Design the conductor that carries 7 kV through a vacuum feedthrough. Positions run outward from the feedthrough's flange joint. A Kovar cap holds the outer end by brazing: its socket is 5.1 mm wide from 58.3 to 61.8 mm, then 4.0 mm wide to 70.3. The ceramic around it has a 5.5 mm opening between 52.3 and 58.3 mm. Inward, the conductor passes an earthed port of 16 mm bore that ends at −34 mm and needs 5 mm of vacuum all round. At −37.5 mm it meets a 6 mm rod, tapped M4 to 7.6 mm deep, which reaches another 43 mm, the last 7 mm as an M4 thread, and may be pushed sideways with about 1 N in assembly. Baking is at 250 °C; the yearly number is 300.

Clearance sets the diameter: 5 mm in a 16 mm bore leaves 5.5 mm, so the pin may stand 0.5 mm off centre. Kovar matches the cap, so the braze between them sees no difference in expansion. The inner end is free to grow.

The pin is a cut length of rod, turned at both ends. Its 5 mm shank is 99.3 mm long and seats on the step in the cap. A 3.9 mm tail, 8 mm long, enters the narrow socket and adds braze length and alignment.

At the other end an M4 thread, 6.5 mm long including a 1.5 mm relief, lets the rod pull up hard against the shank's shoulder. Held only at the cap, the pin must stay central: 1 N at the rod's far end moves it 139³ / (3 × 138,000 × 30.7) = 0.21 mm.

The cap's sockets alone don't centre the pin well enough. Their 0.1 mm of play over 11.5 mm of seat and tail lets it tilt, and at the port's end it can stand 0.05 + 92.3 × 0.1 / 11.5 = 0.85 mm off centre, 0.35 mm too much. So a jig, centred on the sleeve that carries the ceramic, holds the shank's inner end within 0.2 mm of centre during brazing; with the 0.21 mm above, that makes 0.41 mm at most. The jig slips off over the thread before the rod goes on.

The part in CadQuery (millimetres):

```python
"""Pin. z runs outward from the shoulder that meets the rod, which lies 37.5 mm inward of the flange joint."""

from math import copysign
import cadquery as cq

EDGE = 0.5
SLEEVE_L = 26
SLEEVE_Z = 3.5
RING_GROOVE = 3.8
CERAMIC_L = 22
CERAMIC_Z = SLEEVE_Z + SLEEVE_L + RING_GROOVE
NOSE_L = 3
CAP_Z = CERAMIC_Z + CERAMIC_L
PIN_D, PIN_Z = 5, -37.5
PIN_THREAD, PIN_SEAT, TAIL_D, TAIL_L = 6.5, 3.5, 3.9, 8  # seat and tail are brazed into the cap, while a jig centres the shank's inner end
PIN_L = CAP_Z + NOSE_L + PIN_SEAT - PIN_Z
RELIEF_D = 3
RELIEF_L = 1.5


def turned(profile):
    """A solid of revolution about z, from (radius, z) corners."""
    return cq.Workplane("XZ").polyline(profile).close().revolve(360, (0, 0, 0), (0, 1, 0))


def m4_end(start, tip):
    """Section of an M4 end, from its start to the axis at its tip."""
    return [(2, start), (2, tip - copysign(EDGE, tip)), (2 - EDGE, tip), (0, tip)]


tail = [(0, PIN_L + TAIL_L), (TAIL_D / 2, PIN_L + TAIL_L), (TAIL_D / 2, PIN_L)]
relief = [(RELIEF_D / 2, 0), (RELIEF_D / 2, -RELIEF_L)]

result = turned([*tail, (PIN_D / 2, PIN_L), (PIN_D / 2, 0), *relief, *m4_end(-RELIEF_L, -PIN_THREAD)])
```
